A 4.96 mm ground stainless rod leaves a small air cylinder through its end wall, and needs a guide there. The wall's inner face is the datum.

The wall has one open seat, 8 mm in diameter and 4.8 mm deep. Its far end holds a lip seal 2.2 mm high, which your part must keep in place. The piston arrives from the cylinder side and must stop with its crown 0.8 mm short of the datum, pressing with up to 272 N at 8 bar. The crown's flat is 8.4 mm across. The cylinder is 19 mm across at its narrowest.

Greased, filtered air, 24 mm stroke, 800 pieces a year.

One turned piece does three jobs: it guides the rod, shuts in the seal and stops the piston. Phosphor bronze runs well on a greased stainless rod and bears the piston's blows.

The shank is 8.03 mm in diameter, a press fit of 0.03 mm in its seat. Pressing narrows the bore, so I make it 5.02 mm, and it closes to about 5 mm. Shank and bore are turned in one chucking to keep them concentric. The shank is 2.4 mm long, which leaves 2.4 mm for the 2.2 mm seal, so the seal isn't crushed.

The flange is 0.8 mm thick, which sets the stop, and 11 mm wide, so it backs the whole crown. The piston lands on a ring of about 36 mm²: 272 N gives under 8 MPa. A slim lead on the shank starts it straight.

CAD program (CadQuery, mm):

```python
"""Rod bush. Guides the rod, keeps the rod seal in its seat and stops the piston; its flange bears on z = 0."""

import cadquery as cq

LEAD = 0.3
ROD_SIZE = 5
ROD_SEAL_D = 8
BUSH_D, BUSH_BORE, BUSH_L, BUSH_FLANGE_D, BUSH_FLANGE_T, BUSH_LEAD = ROD_SEAL_D + 0.03, ROD_SIZE + 0.02, 2.4, 11, 0.8, (0.1, 0.3)  # pressing closes its bore to the rod's size

bore, shank, flange, (lead_r, lead_z) = BUSH_BORE / 2, BUSH_D / 2, BUSH_FLANGE_D / 2, BUSH_LEAD
bush = (
    cq.Workplane("XZ")
    .polyline([
        (bore, -BUSH_FLANGE_T),
        (flange, -BUSH_FLANGE_T),
        (flange, 0),
        (shank, 0),
        (shank, BUSH_L - lead_z),
        (shank - lead_r, BUSH_L),
        (bore + LEAD, BUSH_L),
        (bore, BUSH_L - LEAD),
    ])
    .close()
    .revolve(360, (0, 0, 0), (0, 1, 0))
)

result = bush
```
